Two spring-loaded lock pins in an air cylinder's block need one cover that backs their springs, stops the pins, and lets a fitter pull up either pin without air by the M3 thread in its top. Measured from the block's front end, the pins stand at 17 and 47.5 mm on the middle line of a flat face 38 mm wide, in 28 mm bores, and an air fitting begins at 67.5 mm; each pin's 27.8 mm head must stop level with that face, and its spring, 18 mm across and seated 4 mm deep in the head, is then 12.5 mm long and pushes with about 100 N. Air at up to 0.6 MPa lifts one pin at a time, acting on the bore less a 10 mm shank, for a million cycles at up to 60 °C, and we need 300 covers a year.

Air lifts a pin with 0.6 x π/4 x (28² - 10²) = 322 N. All of it ends in the cover: 100 N through the spring and 222 N through the pin's head.

I mill the cover from 6061 plate, 64 x 38 x 11 mm. It closes both bores and ends 3.5 mm short of the air fitting. Each spring gets a pocket 19 mm wide and 8.5 deep, which with the 4 mm seat in the pin makes the 12.5 mm. The flat rim around the pocket is the pin's stop. It meets the head on about 320 mm², so the pressure is only 0.7 MPa.

A 2.5 mm roof remains over each spring. The 4.5 mm hole in it passes an M3 screw for lifting the pin by hand, and lets air out as the pin rises.

Four M4 screws on 56 x 28 mm pass outside the bores. If the nearest two took everything, each would carry 161 N.

The model, in OpenSCAD:

```openscad
// Lock cover. Its face at z = 0 lies on the block, and +x points to the block's front end.

$fn = 96;

SIDES = [-1, 1];
CLEAR = 4.5;  // M4
KEY_W = 38;
CYL_L = 108;
LOCKS = [91, 60.5];  // the pins' places from the rear end of the block, which is CYL_L long
LOCK_POCKET = 19;
LOCK_COVER_L = 64;
LOCK_COVER_T = 11;
LOCK_COVER_SEAT = 8.5;
LOCK_HOLES = [28, 56];
LOCK_COVER_Z = CYL_L - LOCK_COVER_L / 2;
eps = 0.01;

module corners(across, up) {
    for (a = SIDES, b = SIDES)
        translate([a * across / 2, b * up / 2, 0])
            children();
}

module hole() {
    translate([0, 0, -eps])
        cylinder(d = CLEAR, h = LOCK_COVER_T + 2 * eps);
}

module lock_pocket() {
    hole();
    translate([0, 0, -eps])
        cylinder(d = LOCK_POCKET, h = LOCK_COVER_SEAT + eps);
}

module cover() {
    difference() {
        translate([-LOCK_COVER_L / 2, -KEY_W / 2, 0])
            cube([LOCK_COVER_L, KEY_W, LOCK_COVER_T]);
        for (z = LOCKS)
            translate([z - LOCK_COVER_Z, 0, 0])
                lock_pocket();
        corners(LOCK_HOLES[1], LOCK_HOLES[0])
            hole();
    }
}

cover();
```
